This housing holds the pistons and closing spring of a valve's air drive. Heights are from the ring face, 18 to 21 mm across, on which it is screwed down.

- Mounting: female 11/16-24 UNEF thread, 9.5 mm deep.
- Stem: 7.9 mm, sealed by an O-ring for an 8 mm bore. Its 5.8 mm tip leaves below, through a pressed-in bushing, 8.08 × 3.5 mm, with its top at −5.
- Lower piston: 31.7 mm, from +3.1 to +7.3, lifting 0.55. Its O-ring, 32.5 mm across on the piston before it enters the bore, needs 0.25 mm squeeze. Air enters from stem holes at +1.5; the space above vents.
- Divider: 33.7 mm flange, resting at +9.3.
- Cap: 33.7 mm skirt, M35 × 0.75 thread, head seating at +38, 25 N m.
- Bracket: turns 0.5 mm below the ring face, braked by an O-ring (25 mm inside, 2 mm cord) squeezed to 1.5 mm. Its upright stands 19.5 mm from the axis, above a 3 mm inside bend.
- 6.2 bar, ten million strokes, 200 °C bakes.
- At most 40 g; 5,000 yearly.

Low mass and hard-wearing bores point to 6061-T6, turned and anodised. The part's 11.8 cm³ weigh about 32 g, where steel would weigh some 93 g.

It is 37.8 mm across, which clears the bracket's upright by 0.6 mm. A 2.5 mm radius on the lower edge clears the bend, which a square corner would hit. A groove 1 mm deep in the underside leaves the brake O-ring its 1.5 mm.

The 32 mm piston bore steps out to 33.8 mm at +9.3, and that shoulder carries the divider. Just below it the bore is relieved to 32.7 mm round a 1.2 mm vent, so the 32.5 mm O-ring passes the hole uncut. A cone at the top of the 8 mm stem bore lets air from the stem's holes reach the piston. A 1 mm lip keeps the bushing in.

The wall is thinnest, 1.3 mm, at the cap thread's relief. At a friction of 0.10 the cap pulls 25,000 / (0.12 + 0.10 × 38) = 6.4 kN, which its head presses onto the end face at 6,400 / 127 = 50 MPa.

CAD program (CadQuery, mm):

```python
"""Cylinder."""

from math import radians, tan
import cadquery as cq

BREAK = 0.3
SLOPE = tan(radians(30))  # the piston bore's lead-in and the stem bore's cone
SPIGOT_THREAD = 17.46, 1.058  # 11/16-24 UNEF
CAP_THREAD = 35, 0.75
RELIEF_W = 2
VENT_D = 1.2
BRAKE_BORE = 25.5
BRAKE_W = 2.7
BRAKE_DEEP = 1
ACTUATOR_D, CYLINDER_H, CYLINDER_R = 37.8, 38, 2.5
SPIGOT_L, SPIGOT_RELIEF_D, SPIGOT_LIP, SPIGOT_HOLE = 9.5, 16, 1, 6.5
FLOOR, BORE_TOP, SHOULDER_Z, CYLINDER_VENT_Z = 2.5, 7.2, 9.3, 7.9
LOWER_BORE = 32
SKIRT_BORE = 33.8
STEM_BORE = 8
CAP_THREAD_L, CYLINDER_RELIEF_D = 8, 35.2
LEAD, WELL = 0.6, 2.8  # depths of a seal's lead-in and of the cone round a cross hole

thread_end = CYLINDER_H - CAP_THREAD_L

spigot = (
    cq.Workplane("XY", origin=(0, 0, -SPIGOT_L))
    .circle(SPIGOT_THREAD[0] / 2)
    .extrude(SPIGOT_L - RELIEF_W)
    .faces("<Z")
    .chamfer((SPIGOT_THREAD[0] - SPIGOT_RELIEF_D) / 2)
)
relief = (
    cq.Workplane("XY", origin=(0, 0, -RELIEF_W))
    .circle(SPIGOT_RELIEF_D / 2)
    .extrude(RELIEF_W)
)

# The bore is relieved at the vent, so that the piston's O-ring passes it uncut
bore = (
    cq.Workplane("XZ")
    .polyline([
        (0, -SPIGOT_L),
        (SPIGOT_HOLE / 2, -SPIGOT_L),
        (SPIGOT_HOLE / 2, SPIGOT_LIP - SPIGOT_L),
        (STEM_BORE / 2, SPIGOT_LIP - SPIGOT_L),
        (STEM_BORE / 2, FLOOR - WELL),
        (STEM_BORE / 2 + WELL * SLOPE, FLOOR),
        (LOWER_BORE / 2, FLOOR),
        (LOWER_BORE / 2, BORE_TOP - LEAD),
        (LOWER_BORE / 2 + LEAD * SLOPE, BORE_TOP),
        (LOWER_BORE / 2 + LEAD * SLOPE, SHOULDER_Z),
        (SKIRT_BORE / 2, SHOULDER_Z),
        (SKIRT_BORE / 2, thread_end - RELIEF_W),
        (CYLINDER_RELIEF_D / 2, thread_end - RELIEF_W),
        (CYLINDER_RELIEF_D / 2, thread_end),
        (CAP_THREAD[0] / 2, thread_end),
        (CAP_THREAD[0] / 2, CYLINDER_H - BREAK),
        (CAP_THREAD[0] / 2 + BREAK, CYLINDER_H),
        (0, CYLINDER_H),
    ])
    .close()
    .revolve(360, (0, 0, 0), (0, 1, 0))
)

brake_groove = (
    cq.Workplane("XY")
    .circle(BRAKE_BORE / 2 + BRAKE_W)
    .circle(BRAKE_BORE / 2)
    .extrude(BRAKE_DEEP)
)

# From the axis out through the +Y wall
vent = (
    cq.Workplane("XZ", origin=(0, 0, CYLINDER_VENT_Z))
    .circle(VENT_D / 2)
    .extrude(-ACTUATOR_D)
)

result = (
    cq.Workplane("XY")
    .circle(ACTUATOR_D / 2)
    .extrude(CYLINDER_H)
    .faces("<Z")
    .edges()
    .fillet(CYLINDER_R)
    .union(relief)
    .union(spigot)
    .cut(bore)
    .cut(brake_groove)
    .cut(vent)
)
```
